Covers the exhaust cooler on the side of a vacuum pump and lets the fan's air out.

Datum: centre of the fan housing's side face; x forward, y up, z outward.
- Side face: 208 mm long, 351 mm high. The housing's roof and floor are arcs of 1,060 mm radius, 370 mm apart at z = −141; the box should carry them on.
- M6 threads at (±50, ±152).
- Cooler: reaches z = 65. A 44 mm pipe narrows to 38.8 mm where it passes the front wall, at y −120, z 28; the pump's body covers that wall there. A header leaves through the rear wall, y 82 to 148, z 0 to 56.
- A finger guard, 184 × 280 × 1 mm, is riveted inside with 4 mm rivets at x ±84, y 0 and ±132.
- Gaps beside the header: under 12 mm.
- Warm air, 2,000 a year.

This is a large, thin shell with one open side, drawn straight from a pressure die in A380 with 3.5 mm walls and a powder coat. Only the six rivet holes are drilled.

It is 85 mm deep, so the guard behind the outer wall stays some 15 mm clear of the cooler. The top and bottom follow the housing's arcs. A window of 154 × 250 mm lets the air out and leaves a rim wide enough for the rivets.

Pipe and header pass through notches open toward the housing, so the box goes on after the cooler is in place. At the joint face the notches are 52 and 74 mm wide, 4 mm a side more than pipe and header. Their sides lean 3°, because steel shuts on steel there in the die, so the gap beside the header narrows to about 1 mm further out.

The four M6 heads sink into recesses 6.5 mm deep, with solid pads behind them.

The model, in FreeCAD:

```python
"""Cooler box."""

import FreeCAD as App
import Part
from FreeCAD import Vector
from math import copysign, radians, sqrt, tan

CLEAR = {5: 5.5, 6: 6.6, 8: 9}
DRAFT = 1
DIE_WALL = 3.5
SHUT_OFF = 3  # the lean of notches in die-cast walls, where steel shuts on steel
HOUSING_L = 208
HOUSING_W = 282
HOUSING_H = 370
ARCH_R = 1060
BOX_DEEP = 85
BOX_SCREWS = (100, 304)
RECESS_D, RECESS_H = 11.5, 6.5  # for M6 heads
WINDOW, RIVETS, RIVET_HOLE = (154, 250), (168, 132), 4.1
COOLER_H = 240
HEADER_W = 56
HEADER_TOP = 38
LINK_D = 44


def slope(length, angle=DRAFT):
    return length * tan(radians(angle))


def grid(pitch, count):
    return [((i - (count[0] - 1) / 2) * pitch[0], (j - (count[1] - 1) / 2) * pitch[1]) for i in range(count[0]) for j in range(count[1])]


def outline(size, radius, at, z):
    """A rectangle around at, with rounded corners if it has a radius."""
    x, y = size[0] / 2 - radius, size[1] / 2 - radius
    corners = [Vector(at[0] + i * x, at[1] + j * y, z) for i, j in ((1, 1), (-1, 1), (-1, -1), (1, -1))]
    if not radius:
        return Part.makePolygon(corners + corners[:1])
    arcs = [Part.makeCircle(radius, c, Vector(0, 0, 1), 90 * i, 90 * i + 90) for i, c in enumerate(corners)]
    edges = []
    for arc, following in zip(arcs, arcs[1:] + arcs[:1]):
        edges += [arc, Part.makeLine(arc.Vertexes[-1].Point, following.Vertexes[0].Point)]
    return Part.Wire(edges)


def pad(size, radius, z0, z1, at=(0, 0), draft=DRAFT):
    """The outline at z0, narrowing toward z1."""
    inset = slope(abs(z1 - z0), draft)
    tip = (size[0] - 2 * inset, size[1] - 2 * inset)
    tip_radius = radius - inset if radius else 0
    return Part.makeLoft([outline(size, radius, at, z0), outline(tip, tip_radius, at, z1)], True, True)


def boss(d, z0, z1, at, draft=DRAFT):
    """A round boss that is d across at its tip, z1, below z0."""
    return Part.makeCone(d / 2, d / 2 + slope(z0 - z1, draft), z0 - z1, Vector(at[0], at[1], z1))


SIDE_SCREWS, RIVET_HOLES = grid(BOX_SCREWS, (2, 2)), grid(RIVETS, (2, 3))


def arch(height, radius, z0, z1, crown=0):
    """The outline between two like arcs, from z0 to z1."""
    def point(side, z):
        return Vector(0, side * (sqrt(radius**2 - (z - crown) ** 2) - radius + height / 2), z)

    middle = (z0 + z1) / 2
    return Part.Face(Part.Wire([
        Part.makeLine(point(-1, z0), point(1, z0)),
        Part.Arc(point(1, z0), point(1, middle), point(1, z1)).toShape(),
        Part.makeLine(point(1, z1), point(-1, z1)),
        Part.Arc(point(-1, z1), point(-1, middle), point(-1, z0)).toShape(),
    ]))


def side_body(depth, wall=0):
    """The fan housing's arch, carried on sideways along z."""
    block = pad((HOUSING_L - 2 * wall, 2 * HOUSING_H), 0, 0, depth - wall)
    profile = arch(HOUSING_H - 2 * wall, ARCH_R, -1, depth + 1, -HOUSING_W / 2)
    profile = profile.translated(Vector(-HOUSING_L, 0, 0))
    body = block.common(profile.extrude(Vector(2 * HOUSING_L, 0, 0))).Solids[0]
    return body.makeFillet(1 if wall else 2.5, [e for e in body.Edges if e.CenterOfMass.z > 1])


def side_room(depth):
    room = side_body(depth, DIE_WALL)
    return room.cut([pad((18, 21), 8.5, depth, depth - RECESS_H - DIE_WALL, (x, y + copysign(1.5, y)), 2) for x, y in SIDE_SCREWS])


def side_shell(depth):
    seat = depth - RECESS_H
    shell = side_body(depth).cut(side_room(depth))
    shell = shell.cut([boss(RECESS_D, depth, seat, at, 2) for at in SIDE_SCREWS])
    return shell.cut([boss(CLEAR[6], seat, seat - DIE_WALL, at, 3) for at in SIDE_SCREWS])


def cooler_box_notches():
    """For the link pipe in front and the exhaust behind"""
    high = HEADER_W / 2 + HEADER_TOP
    notches = [(LINK_D + 8, (HOUSING_L / 2, -COOLER_H / 2)), (high + 8, (-HOUSING_L / 2, (COOLER_H + HEADER_W - high) / 2))]
    return [pad((20, width), 0, 0, HEADER_W + 1, at, SHUT_OFF) for width, at in notches]


def cooler_box_casting():
    window = pad(WINDOW, 2, BOX_DEEP, BOX_DEEP - DIE_WALL, draft=3)
    return side_shell(BOX_DEEP).cut([window] + cooler_box_notches())


box = cooler_box_casting()
box = box.cut([Part.makeCylinder(RIVET_HOLE / 2, DIE_WALL, Vector(x, y, BOX_DEEP - DIE_WALL)) for x, y in RIVET_HOLES])

result = box
Part.show(result)
```
